Please design the lower cover of a micro servo. It closes the case, carries the circuit board and backs the angle sensor. Take the centre of the underside as datum, z up, mm.
- Case above: seam at z 3.5, outline 21.34 x 11.64, inside 19.34 x 9.64. Its corners at (9.4, 4.55) and (-9.4, -4.55) are free to locate on.
- Screws at the other two corners: 1 diameter, heads 1.9 x 0.83 seated at z 1.0 and not to stand proud.
- Motor: 7 diameter, x 6.15, lower end z 1.2.
- Sensor: 8 diameter, x -4.85, back at z 7.6. A thumb on the servo's horn pushes it down with 50 N.
- Board: 12.9 x 9.4 x 0.8, from x -9.5 to 3.4, underside z 2.7, with 1.6 holes at (-4.85, ±3.15). It is cut away to a radius of 1.65 about (-9.4, ±4.55), and to 3.7 about the motor's axis.

The screw pattern also allows the cover to go on turned by 180°; prevent that. Quantity: 300,000 a year.

Two pillars do three jobs. They rise 6.6 mm from the floor through the board's holes, so they locate it, and they end against the sensor's back. Their tips are 1.08 mm across, so 50 N gives 50 / 1.85 mm² = 27 MPa, which ABS can take for a short push. If the cover is turned round, they strike the motor.

The part is moulded in ABS with a 1 mm floor. The inside draws upward; the outside, with the screw recesses and the gate's dimple, draws downward. The floor leaves 0.2 mm under the motor, so a slightly long one doesn't hold the seam open.

Four ledges carry the board's edges at z 2.7. Two corner tongues rise 0.8 mm into the case with 0.05 mm of play a side. The screw recesses are 1.0 mm deep and open at the corner; the heads end 0.17 mm inside. The tray's wall follows them round.

CAD program (FreeCAD, mm):

```python
"""Bottom cover. Origin on the underside."""

import math
import FreeCAD as App
import Part
from FreeCAD import Vector

LENGTH, WIDTH, CORNER_R = 21.5, 11.8, 0.7
LOWER_SEAM = 3.5
UPPER_SEAM = 12.5
EDGE_R = 0.45
SEAM_BREAK = 0.1
DRAFT = 0.5
WALL = 1.0
RIB = 0.6
INSIDE_R = 0.25
THIN = 0.95  # deck of the case above; motor and sensor lie against its underside
WELL = 0.55  # the deck lies this far under the case's upper seam
LEAD_IN, LEAD_IN_L = 0.15, 0.3  # taper of holes and pegs, across and along
LOOSE_PLAY = 0.1
CASE_H = UPPER_SEAM - LOWER_SEAM
CASE_LEAN = CASE_H * math.tan(math.radians(DRAFT))
DECK_TOP = UPPER_SEAM - WELL
DECK_UNDER = DECK_TOP - THIN
OUTPUT_X = -(LENGTH - WIDTH) / 2
GEAR_CENTRES = 5.9
MOTOR_CENTRES = 5.1
PIN_X = OUTPUT_X + GEAR_CENTRES
MOTOR_X = PIN_X + MOTOR_CENTRES
GATE_MARK_D = 0.6
CORNER_INSET = 1.35  # far enough in for ABS to fill round the screw holes
CORNER_X, CORNER_Y = LENGTH / 2 - CORNER_INSET, WIDTH / 2 - CORNER_INSET
SCREW_AT = [(CORNER_X, -CORNER_Y), (-CORNER_X, CORNER_Y)]
RECESS_R, RECESS_H = 1.05, 1.0
POST_R = 1.45
POST_HOLE_D = 1.1
TONGUE_L = 1.6
TONGUE_H = 0.8
FLOOR_DIMPLE_D, FLOOR_DIMPLE_H = 1.6, 0.15
LEDGE, PILLAR_D, PILLAR_Y = 0.6, 1.5, 3.15
PILLAR_AT = [(OUTPUT_X, PILLAR_Y), (OUTPUT_X, -PILLAR_Y)]
MOTOR_D = 7
CRADLE_R = MOTOR_D / 2 + LOOSE_PLAY
PARTITION_X = MOTOR_X - CRADLE_R - WALL / 2
POT_H = 3.4
POT_BACK = DECK_UNDER - POT_H
BOARD_T = 0.8
BOARD_Z = LOWER_SEAM - BOARD_T
X, Y, Z = Vector(1, 0, 0), Vector(0, 1, 0), Vector(0, 0, 1)


def from_below(x, y, z):
    return App.Placement(Vector(x, y, z), App.Rotation(X, 180))


def lean(height):
    return height * math.tan(math.radians(DRAFT))


def edges_at(shape, z):
    return [e for e in shape.Edges if abs(e.CenterOfMass.z - z) < 1e-4]


def arc(centre, radius, start, end):
    """The shorter arc round a centre, between two directions."""
    start, end = start / start.Length, end / end.Length
    middle = start + end
    middle = middle / middle.Length
    return Part.Arc(centre + start * radius, centre + middle * radius, centre + end * radius)


def outline(arcs):
    """A closed wire of arcs, with lines across the gaps."""
    edges = []
    for this, following in zip(arcs, arcs[1:] + arcs[:1]):
        edges.append(this.toShape())
        if (following.StartPoint - this.EndPoint).Length > 1e-6:
            edges.append(Part.LineSegment(this.EndPoint, following.StartPoint).toShape())
    return Part.Wire(edges)


def rounded_rectangle(length, width, radius):
    x, y = length / 2 - radius, width / 2 - radius
    return outline([
        arc(Vector(x, y, 0), radius, X, Y),
        arc(Vector(-x, y, 0), radius, Y, X * -1),
        arc(Vector(-x, -y, 0), radius, X * -1, Y * -1),
        arc(Vector(x, -y, 0), radius, Y * -1, X),
    ])


def lead_in_hole(d, depth, mouth=LEAD_IN):
    """A cored hole with a tapered mouth, running down from the origin."""
    mouth_l = mouth * LEAD_IN_L / LEAD_IN
    flared = Part.makeCone(d / 2 + mouth, d / 2, mouth_l, Vector(0, 0, 0), Vector(0, 0, -1))
    straight = Part.makeCylinder(d / 2, depth - mouth_l, Vector(0, 0, -mouth_l), Vector(0, 0, -1))
    return flared.fuse(straight)


def lead_in_peg(d, height, taper=0.0):
    """A peg with a tapered end, rising from the origin; taper is its draft."""
    r = d / 2 - taper
    shank = Part.makeCone(d / 2, r, height - LEAD_IN_L)
    end = Part.makeCone(r, r - LEAD_IN, LEAD_IN_L, Vector(0, 0, height - LEAD_IN_L))
    return shank.fuse(end)


def case_outline(inset=0.0):
    return rounded_rectangle(LENGTH - 2 * inset, WIDTH - 2 * inset, CORNER_R - inset)


def room_outline(inset, corner_r, post_r):
    """A rectangle less the two corner posts, with all its corners rounded."""
    x, y = LENGTH / 2 - inset - corner_r, WIDTH / 2 - inset - corner_r
    reach = post_r + corner_r
    post = Vector(-CORNER_X, CORNER_Y, 0)
    beside = Vector(-CORNER_X + math.sqrt(reach**2 - (y - CORNER_Y) ** 2), y, 0)
    below = Vector(-x, CORNER_Y - math.sqrt(reach**2 - (x - CORNER_X) ** 2), 0)
    arcs = []
    for turn in (1, -1):
        arcs += [
            arc(Vector(x, y, 0) * turn, corner_r, X * turn, Y * turn),
            arc(beside * turn, corner_r, Y * turn, (post - beside) * turn),
            arc(post * turn, post_r, (beside - post) * turn, (below - post) * turn),
            arc(below * turn, corner_r, (post - below) * turn, X * -turn),
        ]
    return outline(arcs)


def case_room(inset, depth):
    """The inside of a case part, sinking from its seam: drafted, with rounded corners, less the corner posts."""
    corner_r = INSIDE_R + 2 * lean(depth)
    mouth = room_outline(inset, corner_r, POST_R)
    end = room_outline(inset + lean(depth), corner_r - lean(depth), POST_R + lean(depth))
    room = Part.makeLoft([end.translated(Vector(0, 0, -depth)), mouth], True, True)
    return room.makeFillet(INSIDE_R * 0.8, edges_at(room, -depth))


inner_x, inner_y = LENGTH / 2 - CASE_LEAN - WALL, WIDTH / 2 - CASE_LEAN - WALL
in_wall = WIDTH / 2 - WALL / 2

cover = Part.makeLoft(
    [case_outline(CASE_LEAN + lean(LOWER_SEAM)), case_outline(CASE_LEAN).translated(Vector(0, 0, LOWER_SEAM))],
    True,
    True,
)
cover = cover.makeFillet(EDGE_R, edges_at(cover, 0))
cover = cover.makeChamfer(SEAM_BREAK, edges_at(cover, LOWER_SEAM))

# Tray; its wall follows the two screw recesses
tray = case_room(CASE_LEAN + WALL, LOWER_SEAM - WALL).translated(Vector(0, 0, LOWER_SEAM))
recess_wall = Part.makeCylinder(RECESS_R + WALL, RECESS_H + WALL, Vector(CORNER_X, -CORNER_Y, 0))
tray = tray.cut(recess_wall).cut(recess_wall.rotated(Vector(0, 0, 0), Z, 180))
cover = cover.cut(tray)
mouth_edges = [
    e
    for e in edges_at(cover, LOWER_SEAM)
    if abs(e.CenterOfMass.x) < inner_x + 0.01 and abs(e.CenterOfMass.y) < inner_y + 0.01
]
cover = cover.makeChamfer(LEAD_IN, mouth_edges)
recess = Part.Face(rounded_rectangle(4 * RECESS_R, 4 * RECESS_R, RECESS_R)).extrude(Vector(0, 0, RECESS_H))
for x, y in SCREW_AT:
    cover = cover.cut(recess.translated(Vector(x + math.copysign(RECESS_R, x), y + math.copysign(RECESS_R, y), 0)))
for x, y in SCREW_AT:
    hole = lead_in_hole(POST_HOLE_D, LOWER_SEAM, LEAD_IN / 2)
    cover = cover.cut(hole.transformed(from_below(x, y, RECESS_H).toMatrix()))

# Ledges for the board, and room for the motor
ledges = []
for x, y in ((OUTPUT_X, PILLAR_Y), (PARTITION_X, WIDTH / 2 - WALL - LEDGE)):
    for middle_y in ((y + in_wall) / 2, -(y + in_wall) / 2):
        sections = []
        for z in (WALL, BOARD_Z):
            dx, dy = RIB / 2 - lean(z - WALL), (in_wall - y) / 2 - lean(z - WALL)
            corners = [(-dx, -dy), (dx, -dy), (dx, dy), (-dx, dy), (-dx, -dy)]
            sections.append(Part.makePolygon([Vector(x + cx, middle_y + cy, z) for cx, cy in corners]))
        ledges.append(Part.makeLoft(sections, True, True))
cover = cover.multiFuse(ledges).removeSplitter()
cradle = Part.makeCylinder(CRADLE_R, LOWER_SEAM, Vector(MOTOR_X, 0, WALL))
cover = cover.cut(cradle.rotated(Vector(MOTOR_X, 0, 0), Z, 180))

# Two corner tongues that enter the middle case
tongues = []
for side in (-1, 1):
    for inset, top in ((-WALL / 4, LOWER_SEAM), (LOOSE_PLAY / 2, LOWER_SEAM + TONGUE_H)):
        rise = Vector(0, 0, top - WALL)
        outer = Part.Face(rounded_rectangle(2 * (inner_x - inset), 2 * (inner_y - inset), 2 * INSIDE_R)).extrude(rise)
        inner = Part.Face(rounded_rectangle(2 * (inner_x - RIB), 2 * (inner_y - RIB), INSIDE_R)).extrude(rise)
        corner = Part.makeBox(
            2 * TONGUE_L, 2 * TONGUE_L, top - WALL, Vector(side * inner_x - TONGUE_L, side * inner_y - TONGUE_L, 0)
        )
        tongues.append(outer.cut(inner).common(corner).translated(Vector(0, 0, WALL)))
cover = cover.multiFuse(tongues).removeSplitter()
cover = cover.makeChamfer(LEAD_IN, edges_at(cover, LOWER_SEAM + TONGUE_H))

# Two pillars locate the board and back the potentiometer, which takes the output's thrust.
# With the cover the wrong way round they strike the motor.
pillar = lead_in_peg(PILLAR_D, POT_BACK - WALL, lean(POT_BACK - WALL))
cover = cover.multiFuse([pillar.translated(Vector(x, y, WALL)) for x, y in PILLAR_AT]).removeSplitter()

# Dimple round the gate mark
dimple = Part.makeCylinder(FLOOR_DIMPLE_D / 2, FLOOR_DIMPLE_H)
cover = cover.cut(dimple.cut(Part.makeCylinder(GATE_MARK_D / 2, FLOOR_DIMPLE_H)))

result = cover
Part.show(result)
```
